A 930 kg saw bow slides along two round guides over a base beam. Two of these cross-pieces, 500 mm apart, carry it; four are made a year.

Datum: the beam's top, on the centre plane.
- Guides: 140 mm, at ±330 mm and 130 mm up. Their flanged bushes are 160 mm outside and 50 mm long, each kept by three M6 shoulder screws on a 192 mm circle.
- Feed nut: 75 mm body, 240 mm up, with four M10 screws on a 98 mm circle. It pushes with up to 42 kN.
- The bow's bed lies 315 mm up. Its M16 screws come down at ±90, ±240 and ±390 mm, 30 mm deep.
- A sensor 161 mm high, 30 mm off centre, must see the metal within 8 mm.
- A box on the beam is 140 mm wide and 70 mm high.
- Hoses and a bonding wire lie on one side, from 447 mm outward.
- Sea water; lifts double the weight.

Guides, nut and bed lie in one upright plane, so a single plate can join them. I route it from 50 mm 6061-T6, as thick as the bushes are long, and anodise it.

It is 870 mm wide and 290 mm high, which keeps 12 mm from the wire and hoses. The lower outer corners have a 105 mm radius about the guides, so 25 mm of metal surrounds each 160 mm bore there. The middle is cut away up to 165 mm. That clears the box and passes 4 mm over the sensor.

The bed's screws at 240 and 390 mm straddle each guide, so weight goes almost straight down. The nut pushes 75 mm below the bed: 42 kN x 75 mm = 3.2 kNm, about 30 MPa over a 240 mm width.

Both yokes have the nut's bore. In one it holds the nut; in the other the screw just passes. The M16 threads are 34 mm deep, since aluminium needs the length.

The part in CadQuery (millimetres):

```python
"""Yoke, drawn lying flat: X runs across from the centre plane, Y up from the beam's top, Z through the plate."""

from math import cos, radians, sin, tan
import cadquery as cq

PITCH = {16: 2}  # by thread size
GUIDE_Y = 330
GUIDE_Z = 130
SCREW_Z = 240
NUT_D = 75
NUT_CIRCLE = 98
YOKE_THICK = 50
YOKE_SCREWS_Y = (90, 240, 390)
YOKE = [(0, 315), (435, 315, 10), (435, 25, 105), (240, 25, 90), (170, 165, 40), (0, 165)]
BUSH_D = 160
BUSH_CIRCLE = 192
BED_Z = 315


def polar(radius, angle):
    return radius * cos(radians(angle)), radius * sin(radians(angle))


def circle(d, count, start=0):
    return [polar(d / 2, start + 360 * k / count) for k in range(count)]


def tapped(size, depth):
    """Blind thread along Y, open at the origin: the tap drill goes three pitches deeper and ends in its point."""
    core, floor = (size - PITCH[size]) / 2, depth + 3 * PITCH[size]
    return (
        cq.Workplane("XY")
        .polyline([(0, 0), (size / 2, 0), (size / 2, -depth), (core, -depth), (core, -floor), (0, -floor - core / tan(radians(59)))])
        .close()
        .revolve(360, (0, 0), (0, 1))
    )


BUSH_SCREWS = circle(BUSH_CIRCLE, 3, 90)

yoke = cq.Workplane("XY").polyline([p[:2] for p in YOKE]).mirrorY().extrude(YOKE_THICK)
for x, y, size in (p for p in YOKE if len(p) == 3):
    for side in (-1, 1):
        corner = cq.selectors.NearestToPointSelector((side * x, y, YOKE_THICK / 2))
        yoke = yoke.edges(corner).fillet(size)

yoke = (
    yoke.faces(">Z")
    .workplane(origin=(0, 0, 0))
    .pushPoints([(side * GUIDE_Y, GUIDE_Z) for side in (-1, 1)])
    .hole(BUSH_D)
    .pushPoints([(side * GUIDE_Y + y, GUIDE_Z + z) for side in (-1, 1) for y, z in BUSH_SCREWS])
    .hole(6)
    .pushPoints([(0, SCREW_Z)])
    .hole(NUT_D + 0.2)
    .pushPoints([(y, SCREW_Z + z) for y, z in circle(NUT_CIRCLE, 4, 45)])
    .hole(10)
)

thread = tapped(16, 34)
for y in YOKE_SCREWS_Y:
    for side in (-1, 1):
        yoke = yoke.cut(thread.translate((side * y, BED_Z, YOKE_THICK / 2)))

result = yoke
```
